This piece is the seat and catch for a folding quadcopter arm. Datum: x from the frame's centre along the arm, z = 0 at the underside of the top plate.

Side cheeks stand with inner faces at ±16.25 mm and are 4.5 mm thick. Each has a through slot from x = 86.4 to 111.6 and z = -5 to -1.8. An M2.5 screw comes down through the plate at x = 70.5.

The arm's tongue lies on top at z = 0 and presses with up to 330 N. A 4.94 mm stud hangs from it at x = 103, with a hardened cross pin of 2.5 x 14 mm. Locked, the pin lies across the arm with its axis at z = -4.05, and springs pull it up with 135 N. A quarter turn by hand must free it, so that it leaves upward and outward as the arm folds. The turn needs a stop at each end and a catch when locked. Wires pass below z = -8. Yearly need: 4,000.

A hardened pin slides on this piece under spring load at every folding, so I take 7075-T6, the harder of the common alloys, and mill it.

The block is 5 mm thick. A recess from below leaves a 3 mm web for the pin to pull on. A 6 mm fork, open outward, lets the pin out once it lies along the arm. Two helical ramps with a 14 mm lead carry the pin on to the web along its length, not on an edge. A groove 0.2 mm deep then catches it. One wall of the recess stops the pin 3 degrees past locked, and a narrower inner end of the fork stops it 5 degrees past open.

A tenon 3.15 mm high enters each cheek with 0.05 mm of play. Half of 330 N on about 21.8 x 3.15 mm is 2.4 MPa in shear. A tail, thinned to 3 mm, reaches the plate's screw.

The part in CadQuery (millimetres):

```python
"""Lock block. A fork with a tenon in each cheek. The tongue bears on top; the cross pin rides over the ramps and snaps into the groove under the web.
Here z = 0 is the block's underside, 5 mm below the underside of the top plate."""

from math import cos, radians, sin
import cadquery as cq

SCREW_D = 2.5
CHEEK_V = 18.5
CHEEK_T = 4.5
CHEEK_IN = CHEEK_V - CHEEK_T / 2
BLOCK_T, BLOCK_U0, BLOCK_U1, BLOCK_SCREW_U = 5, 88, 110, 70.5
BLOCK_TAIL, BLOCK_STEP_U = [(BLOCK_U0, 13), (83, 8), (75, 4), (66, 4)], 84  # behind the step the tail is as thin as the web
BLOCK_PLAY, BLOCK_WEB, FORK_W, RECESS_U, RECESS_V = 0.1, 3, 6, 91, 13
MORTISE_H, TENON_PLAY = 3.2, 0.05  # each cheek takes a tenon of the lock block
KNOB_U, UNLOCKED, LOCK_RANGE = 103, 90, (-3, 95)  # locked, the knob stands at 0 degrees and its cross pin lies across the arm
DETENT_DEPTH, DETENT_FLAT = 0.2, 0.7  # the groove into which the cross pin snaps when the arm is locked
RAMP_FROM, RAMP_TO, RAMP_LEAD, RAMP_R = 22, 72, 14, 2.5  # two helical ramps: angles of the knob, rise in a turn, inner radius
CROSS_PIN_D = 2.5
CROSS_PIN_L = 14
CROSS_PIN_EDGE = 0.25


def closed_across_y(half):
    """A closed outline from its half on +y."""
    return [*half, *[(x, -y) for x, y in reversed(half) if y]]


def block_plan():
    reach, u0, u1 = CHEEK_V + CHEEK_T / 2, BLOCK_U0 + BLOCK_PLAY, BLOCK_U1 - BLOCK_PLAY
    return closed_across_y([(u1, reach), (u0, reach), (u0, BLOCK_TAIL[0][1]), *BLOCK_TAIL[1:]])


def pin_swing(angle):
    """How far the end of the cross pin reaches from the line on which it lay before it was turned by this angle."""
    a = radians(angle)
    return (CROSS_PIN_L / 2 - CROSS_PIN_EDGE) * sin(a) + CROSS_PIN_D / 2 * cos(a)


def block_recess():
    """The room in which the cross pin swings; its wall at x = stop ends the turn just past the detent."""
    stop, mouth = KNOB_U - pin_swing(-LOCK_RANGE[0]), BLOCK_U1 + 5
    points = [(mouth, RECESS_V), (RECESS_U, RECESS_V), (RECESS_U, 0), (stop, 0), (stop, -RECESS_V), (mouth, -RECESS_V)]
    return cq.Workplane("XY").polyline(points).close().extrude(WEB_Z).edges("|Z").fillet(2.2)


FORK_END_U, TENON_V, TENON_T = KNOB_U - CROSS_PIN_L / 2, CHEEK_IN - BLOCK_PLAY, MORTISE_H - TENON_PLAY
WEB_Z, DETENT_HALF = BLOCK_T - BLOCK_WEB, CROSS_PIN_L / 2 + 0.5


def block_fork():
    """The slot that lets the cross pin out. Its inner end is narrower on one side, where it stops the opened knob."""
    stop = pin_swing(LOCK_RANGE[1] - UNLOCKED)
    width = FORK_W / 2 + stop
    outer = (
        cq.Workplane("XY")
        .center(BLOCK_U1 - 1, 0)
        .slot2D(2 * (BLOCK_U1 - 1 - KNOB_U) + FORK_W, FORK_W)
        .extrude(BLOCK_T)
    )
    inner = (
        cq.Workplane("XY")
        .center(KNOB_U - 1, (FORK_W / 2 - stop) / 2)
        .slot2D(2 * (KNOB_U - 1 - FORK_END_U) + width, width)
        .extrude(BLOCK_T)
    )
    return outer.union(inner)


def block_ramp():
    """The room that one end of the cross pin sweeps out of the web. On a helix the pin bears along its length, not on an edge."""
    r, lead_in = CROSS_PIN_D / 2, 5
    end = CROSS_PIN_L / 2 + r
    helix = cq.Wire.makeHelix(RAMP_LEAD, RAMP_LEAD * (RAMP_TO - RAMP_FROM + 2 * lead_in) / 360, RAMP_R)
    return (
        cq.Workplane("XZ")
        .moveTo(RAMP_R, 0)
        .lineTo(end - r, 0)
        .tangentArcPoint((end, -r), relative=False)
        .lineTo(end, -CROSS_PIN_D)
        .lineTo(RAMP_R, -CROSS_PIN_D)
        .close()
        .sweep(cq.Workplane(obj=helix), isFrenet=True)
        .rotate((0, 0, 0), (0, 0, 1), UNLOCKED + RAMP_FROM - lead_in)
        .translate((0, 0, -RAMP_LEAD * lead_in / 360))
    )


def block_detent():
    """The groove across the web; its flat takes up the play of the hinge."""
    top = cq.Workplane("XY", origin=(0, 0, -2 * DETENT_DEPTH)).box(
        2 * CROSS_PIN_L, 2 * CROSS_PIN_L, CROSS_PIN_D, centered=(True, True, False)
    )
    return (
        cq.Workplane("XY", origin=(0, 0, -CROSS_PIN_D))
        .box(CROSS_PIN_D + DETENT_FLAT, CROSS_PIN_D + 2 * DETENT_HALF, 2 * CROSS_PIN_D)
        .edges()
        .fillet(CROSS_PIN_D / 2)
        .intersect(top)
        .translate((0, 0, DETENT_DEPTH))
    )


step = cq.Workplane("XY").box(BLOCK_STEP_U, 2 * CHEEK_V, WEB_Z, centered=(False, True, False))
above_tenons = (
    cq.Workplane("XY", origin=(0, 0, TENON_T))
    .pushPoints([(KNOB_U, s * (TENON_V + CHEEK_T)) for s in (1, -1)])
    .rect(2 * (BLOCK_U1 - BLOCK_U0), 2 * CHEEK_T)
    .extrude(BLOCK_T)
)
knob = (KNOB_U, 0, WEB_Z)
ramp, detent = block_ramp(), block_detent()

result = (
    cq.Workplane("XY")
    .polyline(block_plan())
    .close()
    .extrude(BLOCK_T)
    .edges("|Z")
    .fillet(2.5)
    .cut(block_recess())
    .cut(step)
    .cut(above_tenons)
    .cut(block_fork())
    .cut(detent.translate(knob))
    .cut(ramp.translate(knob))
    .cut(ramp.rotate((0, 0, 0), (0, 0, 1), 180).translate(knob))
    .faces(">Z")
    .workplane(origin=(BLOCK_SCREW_U, 0, BLOCK_T))
    .hole(SCREW_D)
)
```
